Each of the 18 slots in a servo motor's stator needs insulation between the copper and the steel. From the stator's axis, a slot runs from radius 32.2 to 46.5 mm between parallel teeth; it is 6.1 mm wide at the inner end and 11.1 at the floor, with 1.5 mm floor corners. A 2.5 mm mouth opens it to the bore. The stack is 110 mm long, and its stamped sheets are slightly staggered. Coils for a 400 V drive are drawn in along the slot, a separate wedge closes the inner end, and everything is then varnished. The winding's thermal switch opens at 140 °C. At 3,000 motors, that makes 54,000 a year.

Insulation takes room from the copper, so the wall should be thin but tough enough for coils to be drawn past sheet edges. I use polyester film, 0.3 mm thick and faced with fleece, which takes up varnish and reaches class F.

Strips are die-cut and folded hot into a U, a quick job for 54,000 a year. The U follows the slot with 0.11 mm of play on each side, so it slides in despite the staggered sheets; varnish fills that play later.

Its legs run right up to the tooth tips at radius 32.2 mm, so no bare steel faces the coil's sides and the wedge can lap inside them. At 114 mm long, the liner stands out 2 mm at each end of the stack, where the wire bends over the sharp edge of the last sheet.

CAD program (build123d, mm):

```python
"""Slot liner."""

import math
from build123d import *

STATOR_BORE = 62
SHEET = 0.5
SHEETS = 220
SLOTS = 18
TOOTH_W = 5.2
SLOT_DEPTH = 15.5
TOOTH_TIP = 1.2
SLOT_R = 1.5
LINER_T, LINER_PLAY, CUFF = 0.3, 0.11, 2  # the play takes up the stagger of the stack; varnish fills it
STACK = SHEET * SHEETS
SLOT_TOP, SLOT_FLOOR = STATOR_BORE / 2 + TOOTH_TIP, STATOR_BORE / 2 + SLOT_DEPTH


def slope(degrees):
    return math.tan(math.radians(degrees))


def outline(corners):
    """A flat face through corners (x, y) or (x, y, radius)."""
    with BuildSketch() as face:
        with BuildLine():
            Polyline(*[c[:2] for c in corners], close=True)
        make_face()
        for radius in sorted({c[2] for c in corners if len(c) > 2}):
            spots = [Vector(c[:2]) for c in corners if c[2:] == (radius,)]
            fillet([v for v in face.vertices() if any((Vector(v) - s).length < 1e-6 for s in spots)], radius)
    flat = face.face()
    return flat if flat.normal_at().Z > 0 else -flat


def slot_side(x, inset=0.0):
    """Half the width of the slot along +x, between parallel teeth."""
    half_pitch = 180 / SLOTS
    return x * slope(half_pitch) - (TOOTH_W / 2 + inset) / math.cos(math.radians(half_pitch))


def slot_body(top, inset=0.0):
    floor = SLOT_FLOOR - inset
    return [(top, -slot_side(top, inset)), (floor, -slot_side(floor, inset), SLOT_R - inset), (floor, slot_side(floor, inset), SLOT_R - inset), (top, slot_side(top, inset))]


LINED = LINER_PLAY + LINER_T

with BuildPart() as liner:
    extrude(outline(slot_body(SLOT_TOP, LINER_PLAY)), STACK + 2 * CUFF)
    extrude(outline(slot_body(SLOT_TOP - 1, LINED)), STACK + 2 * CUFF, mode=Mode.SUBTRACT)

result = liner.part
```
